Design the inner lid of a pocket stapler's magazine. It holds the staples down, anchors the feed spring and latches the top. In mm from the hinge axis, x forward, z up:

- Pin: 2.8 diameter; the lid swings 156° back.
- Magazine: 9.6 wide inside. Staples reach z = 1.2. Eyes in its walls, 2.2 long and 1.4 high, at x = 50.5, z = 4.05, must hold the lid until the nose is pulled. Pips 0.25 high inside its walls at x = −3.65, z = −0.85 must hold it open. The shut lid rests at z = 3.6 in a notch, 4.4 wide, of the front wall, which runs from x = 73.6 to 74.2.
- Feed spring: 3.6 outside, axis z = 5.2, hooked near x = 70, pulls rearward with up to 2.3 N. Spring and pusher hook (1.2 thick) pass through the lid along its centre.
- Return leaf: presses down at x = 37, z = 7.6 with up to 13 N, over a width of 10.4.
- Blade: rear face x = 73.1. Its window, 3.2 wide, must be stopped at z = 3.6 below and 4.2 above.
- 500,000 yearly.

This lid is also a spring, so it is 0.6 mm DC01 from a progressive die, case-hardened to let its fingers flex without a set.

A web with its underside at z = 1.5 clears the staples by 0.3 mm and curls round the pin at the rear. An opening 4 mm wide lets spring and hook through. At its front end a post is bent up, necked to 1.4 mm at z = 5.2 to keep the spring's loop in place.

Two flanges, 9.4 mm across, rise to z = 7.6, so the leaf rests on them above the spring, whose top is at 7.0. A finger is slit free in each flange. Its 0.5 mm dimple enters the eye by 0.4 mm, and 45° slopes let it out again under a pull. Spurs at the flanges' rear overlap the magazine's pips by 0.15 mm and snap past them just before the lid is fully open.

At the front an upturned flange backs the blade. Its tongue, 3.0 mm wide and 0.6 mm thick, fills z = 3.6 to 4.2 and stops the blade's window both ways. Its tip rests in the notch of the magazine's front wall, which takes the downward push of leaf and blade off the staples.

The part in FreeCAD (millimetres):

```python
"""Cover."""

from math import cos, radians, sin, tan

import FreeCAD as App
import Part
from FreeCAD import Vector

PIN_D = 2.8
PIVOT_D = PIN_D + 0.2
SIDE_PLAY = 0.1
STAPLE_W = 9.4
MAG_T = 0.6
CHANNEL_HALF = STAPLE_W / 2 + 0.1  # takes No. 10 staples
FRONT = 73.6
WALL_STEP = 52.8
EYE_AT = (50.5, 4.05)
EYE_W = 1.4
PIP_D = 0.6
COVER_T, COVER_R, COVER_HALF = 0.6, 0.3, CHANNEL_HALF - SIDE_PLAY
COVER_UNDER, KNUCKLE = PIVOT_D / 2, 290  # 5.3 over the floor, for No. 10 staples up to 5.0 high; the curl round the pin
FLANGE_FROM, FLANGE_TO, FLANGE_LOW = 4.2, 71.2, 2.8
FLANGE_HIGH, SPUR_TIP, SPUR_UNDER = 5.4, 2, 2.9
PERCH_FROM, PERCH_TO, PERCH_Z, RAIL_Z = 22, 40, 7.6, 7.2  # carries the return leaf above the feed spring
FINGER_ROOT, FINGER_LOW, FINGER_TOP, SLIT_W, DIMPLE_H = 39, 2.8, 5.35, 0.7, 0.5
DIMPLE_AT = (EYE_AT[0], EYE_AT[1] + (EYE_W - PIP_D) / 2 - DIMPLE_H + SIDE_PLAY)
NOTCH_FROM, NOTCH_TO = WALL_STEP, 54.3
TIE_TO = NOTCH_TO + 1.6  # an upright joins the rail over the finger to the low flange
NOTCH = [(NOTCH_TO, FINGER_TOP + SLIT_W, 0.5), (FINGER_ROOT, FINGER_TOP + SLIT_W, 0.3), (FINGER_ROOT, FINGER_TOP, 0.3),
         (NOTCH_FROM, FINGER_TOP, 0.6), (NOTCH_FROM, FINGER_LOW, 0.6), (FINGER_ROOT, FINGER_LOW, 0.3)]
FLANGE = [(FLANGE_FROM, SPUR_UNDER, 0.3), (SPUR_TIP, SPUR_UNDER, 0.3), (SPUR_TIP, FLANGE_HIGH, 1),
          (PERCH_FROM, PERCH_Z, 10), (PERCH_TO, PERCH_Z, 2), (PERCH_TO + 2, RAIL_Z, 2),
          (TIE_TO, RAIL_Z, 1), (TIE_TO, FLANGE_LOW, 1), (FLANGE_TO, FLANGE_LOW, 0.3)]
OPENING_FROM, OPENING_W = 2, 4.0  # the feed spring swings through it
POST_X, POST_W, POST_NECK, POST_TOP, NECK_H = 70.0, 2.4, 1.4, 6.5, 0.8  # the feed spring's post, bent up out of the opening
POST_ROOT = POST_X + COVER_R + 1.5 * COVER_T
RISER_X, RISER_TOP = 72.35, 3.1  # front flange, which backs the blade and carries the tongue
TONGUE_Z = 3.6
TONGUE_W = 3.0
TONGUE_TIP = FRONT + MAG_T
FEED_Z = 5.2


def turned(x, z, angle):
    """A point swung upward about the hinge pin."""
    a = radians(angle)
    return Vector(x * cos(a) - z * sin(a), 0, x * sin(a) + z * cos(a))


def rounded(corners):
    """The face inside an outline."""
    points = [Vector(c[0], c[1], 0) for c in corners]
    bends = []
    for i, (x, y, *radius) in enumerate(corners):
        corner = points[i]
        if not radius:
            bends.append([corner])
            continue
        r = radius[0]
        before = (points[i - 1] - corner).normalize()
        after = (points[(i + 1) % len(points)] - corner).normalize()
        half_angle = before.getAngle(after) / 2
        inward = (before + after).normalize()
        reach = r / tan(half_angle)
        bends.append([corner + before * reach, corner + inward * (r / sin(half_angle) - r), corner + after * reach])
    edges = []
    for bend, following in zip(bends, bends[1:] + bends[:1]):
        if len(bend) == 3:
            edges.append(Part.Arc(*bend).toShape())
        edges.append(Part.LineSegment(bend[-1], following[0]).toShape())
    return Part.Face(Part.Wire(edges))


def both_sides(corners):
    """An outline from its half on one side of the x axis."""
    return corners + [(x, -y, *r) for x, y, *r in reversed(corners)]


def channel(half, under, top, t, r):
    """The section of a folded U."""
    return rounded([(-half, top), (-half, under, r + t), (half, under, r + t), (half, top),
                    (half - t, top), (half - t, under + t, r), (t - half, under + t, r), (t - half, top)])


def profile(corners, half):
    """A side outline, extruded to half on each side of the middle."""
    face = rounded(corners).rotated(Vector(0, 0, 0), Vector(1, 0, 0), 90)
    return face.translated(Vector(0, -half, 0)).extrude(Vector(0, 2 * half, 0))


def emboss(point, normal, d, h, t):
    """A round boss with walls at 45 degrees, raised from the sheet's face at point, and the pit behind it."""
    point, normal = Vector(*point), Vector(*normal)
    boss = Part.makeCone(d / 2 + h, d / 2, h, point, normal)
    return boss, Part.makeCone(d / 2 + h, d / 2, h, point - normal * t, normal)


web_half, web_top, outer_r = COVER_HALF - COVER_T - COVER_R, COVER_UNDER + COVER_T, COVER_R + COVER_T
post_front, riser_front = POST_X + COVER_T, RISER_X + COVER_T

flange_side = profile([(FLANGE_FROM, 0), *FLANGE, (FLANGE_TO, 0)], COVER_HALF).cut(
    profile([(NOTCH_TO, 0), *NOTCH, (FINGER_ROOT, 0)], COVER_HALF))
section = channel(COVER_HALF, COVER_UNDER, PERCH_Z, COVER_T, COVER_R)
section.Placement = App.Placement(Vector(0, 0, 0), App.Rotation(Vector(1, 1, 1), 120))  # x along Y, y along Z
flanges = section.extrude(Vector(FLANGE_TO, 0, 0)).common(flange_side)
for side in (-1, 1):
    dimple, pit = emboss((DIMPLE_AT[0], side * COVER_HALF, DIMPLE_AT[1]), (0, side, 0), PIP_D, DIMPLE_H, COVER_T)
    flanges = flanges.fuse(dimple).cut(pit)

# knuckle, web and front flange
outer = [turned(0, web_top, a) for a in (0, KNUCKLE / 2, KNUCKLE)]
inner = [turned(0, COVER_UNDER, a) for a in (KNUCKLE, KNUCKLE / 2, 0)]
curl = Part.Wire([
    Part.Arc(*outer).toShape(),
    Part.LineSegment(outer[-1], inner[0]).toShape(),
    Part.Arc(*inner).toShape(),
    Part.LineSegment(inner[-1], outer[0]).toShape(),
])
knuckle = Part.Face(curl).translated(Vector(0, -web_half, 0)).extrude(Vector(0, 2 * web_half, 0))
web = profile([(0, COVER_UNDER), (riser_front, COVER_UNDER, outer_r), (riser_front, RISER_TOP),
               (RISER_X, RISER_TOP), (RISER_X, web_top, COVER_R), (0, web_top)], web_half)
opening = (
    rounded(both_sides([(OPENING_FROM, OPENING_W / 2, 1), (POST_ROOT, OPENING_W / 2)]))
    .translated(Vector(0, 0, COVER_UNDER))
    .extrude(Vector(0, 0, COVER_T))
)
cover = knuckle.fuse(web).fuse(flanges).cut(opening)

# post
post = profile([(POST_ROOT, COVER_UNDER), (POST_ROOT, web_top), (post_front, web_top, COVER_R),
                (post_front, POST_TOP), (POST_X, POST_TOP), (POST_X, COVER_UNDER, outer_r)], POST_W / 2)
cover = cover.fuse(post)
for side in (-1, 1):
    neck_y = side * (POST_W + POST_NECK) / 2
    cover = cover.cut(Part.makeBox(2 * COVER_T, POST_W, NECK_H,
                                   Vector(POST_X - COVER_T, neck_y - POST_W / 2, FEED_Z - NECK_H / 2)))

# tongue
tongue = profile([(RISER_X, RISER_TOP), (riser_front, RISER_TOP), (riser_front, TONGUE_Z, COVER_R), (TONGUE_TIP, TONGUE_Z),
                  (TONGUE_TIP, TONGUE_Z + COVER_T), (RISER_X, TONGUE_Z + COVER_T, outer_r)], TONGUE_W / 2)
cover = cover.fuse(tongue).removeSplitter()

result = cover
Part.show(result)
```
